- Cross wall behind the bow of a small survey boat. It ties deck to hull, and closes off the buoyancy foam ahead of it.
- Datum: centre line and ground; points are (half-breadth, height).
- Inside of the hull at this station, about: (0, 166), (59, 166), (258, 241), (451, 346). The hull's upper edge is at height 378.
- Inside of the deck, about: (460, 395), (430, 460), (390, 515), (343, 705), (278, 733), (0, 743).
- It is bedded in 3 mm of adhesive all round.
- The foam ahead is level at height 358. The space above it must be aired and must drain aft.
- An aerial cable, 5 mm with a 9 mm plug, passes about 145 to starboard at height 374.
- Load: water behind it up to the foam's level, 1.9 kPa at the bottom.
- Damp, salt air. 20 a year.

This is a flat shape with a curved outline and one hole, so I laser-cut it from 6 mm plywood and varnish it against the damp. Plywood bonds well, and the foam ahead backs the lower part, so 1.9 kPa of water hardly bends it.

The outline follows both shells at 3 mm, room for a full bed of adhesive that also takes up differences between formed shells. Near the rim it runs straight up to clear the hull's upper edge. For some 35 mm above that edge the gap to the deck is therefore wider, up to about 12 mm, and has to be filled with the same adhesive.

Below height 358 the sheet is unbroken, because it holds back the foam. One opening starts exactly at that level, 400 wide and 260 high with 60 mm corners. Water on the foam therefore runs aft over a flush sill, air can move, and the aerial cable and its plug go through with room for a hand. At least 100 mm of wood remains above the opening to tie the deck.

The model, in build123d:

```python
"""Collision bulkhead."""

import cmath
import math
from bisect import bisect
from collections import namedtuple
from build123d import *

LENGTH = 3000
BEAM = 1860
SIDES = (1, -1)  # port, starboard
DECK_TOP = 800  # the flat of the spine
DECK_EDGE = 356  # lower edge of the deck's skirt
HULL_EDGE = 378  # upper edge of the hull, inside the skirt
KEEL_Z, CHINE_Z, FLOAT_Z = 160, 235, 200  # of the centre hull, and the bottom of the side hulls
TUNNEL_Z = 262  # roof of the tunnels between the hulls; it lies under water and keeps air from the propellers
DECK_WALL, HULL_WALL = 6.75, 6
GLUE_LINE = 2  # between the hull's edge and the skirt
TRANSOM_GAP = 3  # the least glue line across the transom; it takes up what the two shells differ in length
BOND = 3  # bed of polyurethane adhesive under what is bonded inside the shells
DRAFT = 4
RUN_ON = 40  # each skin runs on past its trim line, as on its tool
DECK_RAKE, HULL_RAKE = 14.5, 6  # of the transoms
RIM = [(-1470, 6, 392), (-1300, 118, 397), (-1140, 213, 400), (-960, 302, 400), (-780, 371, 400), (-580, 430, 400), (-370, 492, 400), (-150, 571, 400),
       (80, 674, 400), (330, 808, 400), (460, 863, 400), (600, 894, 400), (860, 908, 400), (1200, 897, 400), (1540, 870, 400)]  # skirt, with its knuckle
CROWN = [(-1470, 0, 396), (-1340, 0, 442), (-1050, 0, 536), (-700, 0, 660), (-430, 0, 756), (-200, 0, DECK_TOP), (1540, 0, DECK_TOP)]
SHOULDER = [(-1470, 2, 396), (-1340, 42, 440), (-1050, 125, 528), (-700, 215, 645), (-430, 283, 746), (-200, 320, DECK_TOP), (1540, 340, DECK_TOP)]
SPINE = [(-1470, 3, 395), (-1340, 74, 436), (-1210, 138, 466), (-1080, 198, 496), (-940, 247, 532), (-670, 315, 622), (-400, 355, 726), (-220, 380, 768), (0, 408, 788),
         (480, 450, DECK_TOP), (780, 467, DECK_TOP), (1080, 473, DECK_TOP), (1540, 470, DECK_TOP)]
VALLEY = [(-1470, 4, 394), (-1330, 88, 418), (-1180, 168, 428), (-1020, 242, 440), (-850, 298, 456), (-690, 340, 478), (-520, 380, 505), (-350, 414, 535), (-160, 453, 565),
          (230, 542, 622), (460, 596, 642), (720, 642, 657), (1000, 663, 665), (1540, 668, 670)]
WING = [(-1470, 5, 393), (-1330, 94, 408), (-1180, 180, 414), (-1020, 258, 420), (-830, 326, 428), (-650, 376, 442), (-470, 427, 460), (-280, 489, 483), (-90, 560, 510),
        (100, 646, 540), (310, 752, 572), (420, 802, 589), (530, 833, 603), (770, 856, 630), (1050, 860, 642), (1540, 852, 650)]
DECK_BLENDS = (300, 300, 18, 14, 20, 22)  # how far each crease is rounded to either side; the sheet needs these radii
KEEL = [(-1440, 0, 336), (-1350, 0, 296), (-1200, 0, 244), (-1000, 0, 200), (-750, 0, 170), (-480, 0, KEEL_Z), (1540, 0, KEEL_Z)]
GARBOARD = [(-1440, 4, 337), (-1350, 22, 298), (-1200, 36, 246), (-1000, 44, 201), (-750, 52, 170), (-480, 60, KEEL_Z), (1540, 60, KEEL_Z)]
CHINE = [(-1440, 6, 338), (-1350, 46, 308), (-1200, 118, 282), (-1000, 200, 260), (-750, 250, 242), (-480, 260, CHINE_Z), (1540, 260, CHINE_Z)]
TUNNEL_IN = [(-500, 296, 256), (-300, 318, 264), (-100, 335, 270), (250, 332, 266), (420, 330, TUNNEL_Z), (1540, 330, TUNNEL_Z)]
TUNNEL_OUT = [(-500, 332, 278), (-300, 372, 286), (-100, 430, 292), (200, 570, 286), (420, 665, TUNNEL_Z), (600, 675, TUNNEL_Z), (1540, 675, TUNNEL_Z)]
FLOAT_IN = [(-500, 368, 300), (-300, 418, 303), (-100, 480, 305), (150, 615, 300), (270, 690, 288), (360, 738, 244), (450, 752, 212), (620, 748, FLOAT_Z), (1540, 735, FLOAT_Z)]
FLOAT_OUT = [(-500, 404, 320), (-300, 462, 321), (-100, 530, 321), (150, 672, 312), (270, 752, 294), (360, 804, 248), (450, 836, 218), (620, 860, 208), (950, 860, 208), (1540, 836, 208)]
HULL_BLENDS = (30, 26, 50, 65, 65, 55, 55, 32)
HULL_KNUCKLE = 342
NOSE = (-1180, -1390)  # between these stations the creases run out into a round nose
BULKHEAD_Y, PLY = (-446, 480, 1320), 6  # forward faces
BOW_FOAM_Z, BOW_OPENING = 358, (400, 260, 60)  # above its foam the bow is aired and drains aft
ROOF_TOP, FLOAT_FOAM_X = TUNNEL_Z + HULL_WALL, 650  # foam fills the side hulls level with the tunnel's roof, so that water runs over to the bilge


def fair(line, y):
    """Where a line passes station y, as half-breadth + height * 1j, on a curve that never overshoots its points."""
    k = min(max(bisect(line, (y,)) - 1, 0), len(line) - 2)
    h = line[k + 1][0] - line[k][0]
    t = (y - line[k][0]) / h

    def value(i):
        before, here, after = ((line[n + 1][i] - line[n][i]) / (line[n + 1][0] - line[n][0]) for n in (max(k - 1, 0), k, min(k + 1, len(line) - 2)))
        p, q = (2 * a * here / (a + here) if a * here > 0 else 0 for a in (before, after))
        return line[k][i] + h * t * (here * t * (3 - 2 * t) + (1 - t) * (p * (1 - t) - q * t))

    return complex(value(1), value(2))


def ease(y, start, end):
    t = min(max((y - start) / (end - start), 0), 1)
    return t * t * (3 - 2 * t)


def rim(y, inward):
    """Half-breadth of a line that runs that far inside the skirt's lower edge."""
    return fair(RIM, y).real - inward * math.hypot(1, (fair(RIM, y + 20).real - fair(RIM, y - 20).real) / 40)


def nosed(corners, y, foot):
    """Toward the stem the corners move onto a quarter ellipse that stands on the point foot."""
    step, share = math.radians(90 - DRAFT) / (len(corners) - 0.5), ease(y, *NOSE)
    rounded = [complex(foot.real * math.sin(k * step), (corners[0].imag - foot.imag) * math.cos(k * step)) / math.cos(step / 2) + foot.imag * 1j for k in range(len(corners))]
    return [c + (r - c) * share for c, r in zip(corners, rounded)]


def deck_corners(y):
    def skirt(z):
        return complex(rim(y, (z - DECK_EDGE) * math.tan(math.radians(DRAFT))), z)

    corners = [fair(line, y) for line in (CROWN, SHOULDER, SPINE, VALLEY, WING)] + [skirt(fair(RIM, y).imag)]
    return nosed(corners, y, skirt(HULL_EDGE + 3)) + [skirt(DECK_EDGE - RUN_ON)]


def hull_corners(y):
    def band(z):
        return complex(rim(y, DECK_WALL + GLUE_LINE + (2 * HULL_EDGE - DECK_EDGE - z) * math.tan(math.radians(DRAFT))), z)

    chine, knuckle = fair(CHINE, y), band(HULL_KNUCKLE)
    side = [chine + (knuckle - chine) * k / 5 for k in range(1, 5)]  # forward, tunnel and side hull run out into the flared side
    wing = [s + (fair(line, y) - s) * ease(y, -500, -250) for s, line in zip(side, (TUNNEL_IN, TUNNEL_OUT, FLOAT_IN, FLOAT_OUT))]
    return nosed([fair(KEEL, y), fair(GARBOARD, y), chine, *wing, knuckle], y, band(HULL_KNUCKLE + 10)) + [band(HULL_EDGE + RUN_ON)]


def tilted(y, z, way, lean):
    return Plane((0, y, z), x_dir=(-way, 0, 0), z_dir=(0, way * math.cos(math.radians(lean)), math.sin(math.radians(lean))))


Skin = namedtuple("Skin", "corners blends up wall ends")  # ends: the planes of nose and transom, each with the radius of its edge
DECK = Skin(deck_corners, DECK_BLENDS, 1, DECK_WALL, ((tilted(-1438, DECK_EDGE, -1, DRAFT), 23), (tilted(LENGTH / 2, DECK_EDGE, 1, DECK_RAKE), 22)))
HULL_END = LENGTH / 2 - (HULL_EDGE - DECK_EDGE) * math.tan(math.radians(DECK_RAKE)) - (DECK_WALL + TRANSOM_GAP) / math.cos(math.radians(DECK_RAKE))
HULL = Skin(hull_corners, HULL_BLENDS, -1, HULL_WALL, ((tilted(-1410, HULL_EDGE, -1, -DRAFT), 29), (tilted(HULL_END, HULL_EDGE, 1, -HULL_RAKE), 40)))


def on_section(skin, strip, t, y):
    """A point of the section at y. Even strips are the rounded creases, odd ones the facets between; t runs across."""
    c = skin.corners(y)
    c.append(-c[1].conjugate())

    def tangent_point(k, toward):
        if k == len(skin.blends):
            return c[k]
        room = 0.48 * min(abs(c[k - 1] - c[k]), abs(c[k + 1] - c[k]))
        return c[k] + (c[toward] - c[k]) / abs(c[toward] - c[k]) * (skin.blends[k] ** -4 + room ** -4) ** -0.25

    k = strip // 2
    if strip % 2:
        return tangent_point(k, k + 1) * (1 - t) + tangent_point(k + 1, k) * t
    a, b = tangent_point(k, k - 1), tangent_point(k, k + 1)
    weights = ((1 - t) ** 2, 2 * t * (1 - t) * math.cos(cmath.phase((b - c[k]) / (c[k] - a)) / 2), t * t)
    return (a * weights[0] + c[k] * weights[1] + b * weights[2]) / sum(weights)


def on_skin(skin, strip, t, y):
    """That point in space, and the outward normal there."""
    p = on_section(skin, strip, t, y)
    across, along = on_section(skin, strip, t + 1e-4, y) - p, (on_section(skin, strip, t, y + 0.01) - p) * 100
    out = across / abs(across) * 1j * skin.up
    return Vector(p.real, y, p.imag), Vector(out.real, -(along * out.conjugate()).real, out.imag).normalized()


def inside(skin, strip, t, y, bond):
    """A point (x, z) of the bulkhead that stands at y, that far clear of the skin."""
    p, n = on_skin(skin, strip, t, y + PLY / 2)
    gap = (skin.wall + bond) / (1 - n.Y ** 2)
    return round(p.X - n.X * gap, 2), round(p.Z - n.Z * gap, 2)


def bulkhead_outline(y, bond=BOND):
    with BuildSketch() as outline:
        with BuildLine():
            ends = []
            for skin, strips in ((HULL, 15), (DECK, 10)):
                end = Vector(inside(skin, 0, 0.5, y, bond))
                for strip in range(strips):
                    start, middle, end = end, *(Vector(inside(skin, strip, t, y, bond)) for t in (0.5 if strip else 0.75, 1))
                    if (middle - start).cross((end - start).normalized()).length > 0.05:
                        ThreePointArc(start, middle, end)
                    else:
                        Line(start, end)
                ends.append(end)
            Polyline(ends[0], (ends[0].X, HULL_EDGE + 2 + bond), ends[1])  # steps past the hull's edge
            mirror(about=Plane.YZ)
        make_face()
        if y != BULKHEAD_Y[0]:
            with Locations([(side * (FLOAT_FOAM_X - bond + BEAM / 4), ROOF_TOP + bond) for side in SIDES]):
                Rectangle(BEAM / 2, ROOF_TOP, align=(Align.CENTER, Align.MAX), mode=Mode.SUBTRACT)  # it stands on the foam of the side hulls
    return outline.sketch


with BuildPart() as bulkhead:
    with BuildSketch():
        add(bulkhead_outline(BULKHEAD_Y[0]))
        with Locations((0, BOW_FOAM_Z)):
            RectangleRounded(*BOW_OPENING, align=(Align.CENTER, Align.MIN), mode=Mode.SUBTRACT)
    extrude(amount=PLY)

result = bulkhead.part
```
